This part drives four locking balls in the nose of a robot tool changer and carries the tool's electrical contacts. Datum: its front face in the locked position, depths rearward. It moves 6.5 back to open.

- Balls: 8 mm, greased, at depth 4, every 90 degrees from 45. Centres at radius 15 locked, 12.2 or less open. Each may be pressed inward with 2,100 N, and must hold with no air.
- Tool wear has to be taken up.
- Nose bore 23, closed by a wall at depth 17. The wall has a 15 bore to depth 27.
- Drive head, fitted from behind: depth 27 to 33.5, bore 10, with a slot 12 wide and 1.5 deep, 0.5 off centre. Snap ring behind it: 9.4 inside, 0.8 thick.
- Rear guide bore 10, depth 56.5 to 66.8. O-rings have 1.5 cord.
- Contact block: 14.08 diameter, 8 deep, with a 2 mm key at radius 7.2. Solder cups reach depth 13; eight leads leave rearward as a 2.8 bundle.

On a plain 45 degree ramp, 2,100 N on a ball would need as much force behind the piston, so each ball track has three stages. A 45 degree ramp lifts the ball. A short parallel land, about 0.4 mm long, holds it whatever the load. A 7 degree taper wedges the tool tight and takes up wear.

The piston is turned from 16MnCr5. The tracks are milled with a 5 mm radius, then the cam is case-hardened against the balls and ground.

The cam is 22.96 mm in diameter and 10 mm long, which leaves 0.5 mm to the wall when open. A shallow flute at the end of each track vents the space behind it. Stem and tail run 0.1 mm under their bores.

Two off-centre flats on the stem let the head fit one way round only. A groove behind it takes the snap ring.

The contact block rests on a shoulder at depth 8. Behind it a 12 mm room, down to depth 16.5, gives the leads space to gather before the 5 mm bore.

The model, in FreeCAD:

```python
"""Piston. Origin on its front face, z forward.

BALL_Z and PISTON_Z count forward, PLATE_T and NOSE_FLOOR rearward, from the changer's coupling face at depth 10.
"""

import FreeCAD as App
import Part
from FreeCAD import Vector
from math import cos, radians, sqrt, tan

EDGE = 0.3  # broken edges
GLAND_W, GLAND_DEPTH = 2, 1.3  # grooves for O-rings of 1.5 cord
PLATE_T = 9
NOSE_BORE = 23
BALL_D, BALL_R, BALL_Z, BALLS = 8, 15, 6, (45, 135, 225, 315)  # greased; they bear on 45 degree flanks in the tool plate's seats
NOSE_FLOOR = 7
BOSS_L = 8
PISTON_Z, PISTON_NOSE, CAM_PLAY = 10, 1.2, 0.04
RAMP_R, TRACK_R = 9, 5
RAMP_ANGLE, TAPER_ANGLE, TAKE_UP, TAPER_END = 45, 7, 0.22, 5.5
VENT = 0.3  # a flute at the end of each track vents the room behind the cam
CAM_L, STEM_D, TAIL_D, TAIL_L, PISTON_PLAY, ROOT_FILLET = 10, 15, 10, 27.5, 0.1, 0.5
WIRE_ROOM_D, WIRE_ROOM_L, WIRE_BORE = 12, 16.5, 5  # the leads gather behind the solder cups
HEAD_L = 6.5
FLATS, FLATS_L, FLATS_PLAY = (-6.5, 5.5), 1.5, 0.05  # the stem's two flats fit a slot in the head, one way round only
CLIP_ROOT = 9.4
CLIP_GROOVE = 0.9
HEAD_START = PISTON_Z + PLATE_T + BOSS_L
STEM_L, HEAD_END = HEAD_START + FLATS_L, HEAD_START + HEAD_L
PISTON_L = HEAD_END + TAIL_L
PISTON_SEALS = [(STEM_D, PISTON_Z + NOSE_FLOOR + 2.2), (TAIL_D, HEAD_END - 2.2), (TAIL_D, PISTON_L - 2.5)]  # bore and depth
BLOCK_D = 14
BLOCK_IN = 8
KEY_R, KEY_D, KEY_BLEND, KEY_PLAY = 7.2, 2, 1, 0.1


def turned(points):
    """A solid of revolution about Z from its (r, z) outline."""
    outline = [Vector(r, 0, z) for r, z in points]
    face = Part.Face(Part.makePolygon(outline + outline[:1]))
    return face.revolve(Vector(0, 0, 0), Vector(0, 0, 1), 360)


def drill(d, depth):
    """A blind hole of full diameter to depth, with the drill's point."""
    return turned([(0, 0), (0, -depth - d / 2 / tan(radians(59))), (d / 2, -depth), (d / 2, 0)])


def tube(outside, inside, length, z):
    """A tube that stands on height z."""
    base = Vector(0, 0, z)
    return Part.makeCylinder(outside / 2, length, base).cut(Part.makeCylinder(inside / 2, length, base))


def gland(d, z):
    """The O-ring groove for a piston that runs in a bore of d, centred on height z."""
    return tube(d + 1, d - 2 * GLAND_DEPTH, GLAND_W, z - GLAND_W / 2)


def keyed(d, key):
    """A round face with a key on +x, blended into the circle."""
    r, k = d / 2, key / 2
    x = ((r + KEY_BLEND) ** 2 + KEY_R ** 2 - (k + KEY_BLEND) ** 2) / (2 * KEY_R)
    blend = Vector(x, sqrt((r + KEY_BLEND) ** 2 - x ** 2), 0)
    centre = Vector(KEY_R, 0, 0)
    a = blend * (r / (r + KEY_BLEND))
    b = centre + (blend - centre) * (k / (k + KEY_BLEND))
    middle = blend + ((a + b) * 0.5 - blend).normalize() * KEY_BLEND
    a2, b2, middle2 = [Vector(p.x, -p.y, 0) for p in (a, b, middle)]
    arcs = [
        Part.Arc(a, Vector(-r, 0, 0), a2),
        Part.Arc(a2, middle2, b2),
        Part.Arc(b2, Vector(KEY_R + k, 0, 0), b),
        Part.Arc(b, middle, a),
    ]
    return Part.Face(Part.Wire([arc.toShape() for arc in arcs]))


def ramp_path():
    """Centre line (r, z) of a ball track: ramp, land and locking taper."""
    ramp, taper, room = tan(radians(RAMP_ANGLE)), tan(radians(TAPER_ANGLE)), TRACK_R - BALL_D / 2
    top, land = RAMP_R + TRACK_R / cos(radians(RAMP_ANGLE)), BALL_R + room - TAKE_UP
    knee = BALL_Z - PISTON_Z + TAKE_UP / taper + room * tan(radians(TAPER_ANGLE / 2))
    return [(top - TRACK_R * ramp, TRACK_R), (land, (top - land) / ramp), (land, knee), (land + (knee + TAPER_END) * taper, -TAPER_END)]


def rims(shape, points):
    """The circular edges of a turned shape that pass through (r, z) points of its outline."""
    corners = [Vector(r, 0, z) for r, z in points]
    return [e for e in shape.Edges
            if len(e.Vertexes) == 1 and any(e.Vertexes[0].Point.isEqual(c, 1e-5) for c in corners)]


cam, stem, tail = (NOSE_BORE - CAM_PLAY) / 2, (STEM_D - PISTON_PLAY) / 2, (TAIL_D - PISTON_PLAY) / 2

path = [Vector(r, 0, z) for r, z in ramp_path()]
pieces = []
for start, end in zip(path, path[1:]):
    piece = Part.makeCylinder(TRACK_R, (end - start).Length)
    piece.Placement = App.Placement(start, App.Rotation(Vector(0, 1, 0), Vector(0, 0, 0), end - start, "ZXY"))
    pieces.append(piece)
pieces.append(Part.makeSphere(TRACK_R, path[2]))
pieces.append(Part.makeCylinder(KEY_D / 2, CAM_L, Vector(NOSE_BORE / 2 - VENT + KEY_D / 2, 0, -CAM_L)))
track = pieces[0]
for piece in pieces[1:]:
    track = track.fuse(piece).removeSplitter()

piston = turned([(0, 0), (0, -PISTON_L), (tail - EDGE, -PISTON_L), (tail, EDGE - PISTON_L), (tail, -STEM_L), (stem, -STEM_L),
                 (stem, -CAM_L), (cam - EDGE, -CAM_L), (cam, EDGE - CAM_L), (cam, 0)])
piston = piston.makeFillet(PISTON_NOSE, rims(piston, [(cam, 0)]))
piston = piston.makeFillet(ROOT_FILLET, rims(piston, [(stem, -CAM_L), (tail, -STEM_L)]))
for d, depth in PISTON_SEALS:
    piston = piston.cut(gland(d, -depth))
piston = piston.cut(tube(STEM_D, CLIP_ROOT, CLIP_GROOVE, -HEAD_END - CLIP_GROOVE))
for x, side in zip(FLATS, (-1, 1)):
    middle = x + side * (STEM_D - FLATS_PLAY) / 2
    corner = Vector(middle - STEM_D / 2, -STEM_D / 2, -STEM_L)
    piston = piston.cut(Part.makeBox(STEM_D, STEM_D, FLATS_L + EDGE, corner))
piston = piston.cut([track.rotated(Vector(0, 0, 0), Vector(0, 0, 1), angle) for angle in BALLS])
piston = piston.cut(keyed(BLOCK_D, KEY_D + 2 * KEY_PLAY).extrude(Vector(0, 0, -BLOCK_IN)))
piston = piston.cut(drill(WIRE_ROOM_D, WIRE_ROOM_L))
piston = piston.cut(Part.makeCylinder(WIRE_BORE / 2, PISTON_L, Vector(0, 0, -PISTON_L)))
piston = piston.cut(Part.makeCone(WIRE_BORE / 2 + EDGE, WIRE_BORE / 2, EDGE, Vector(0, 0, -PISTON_L)))

result = piston.removeSplitter()
Part.show(result)
```
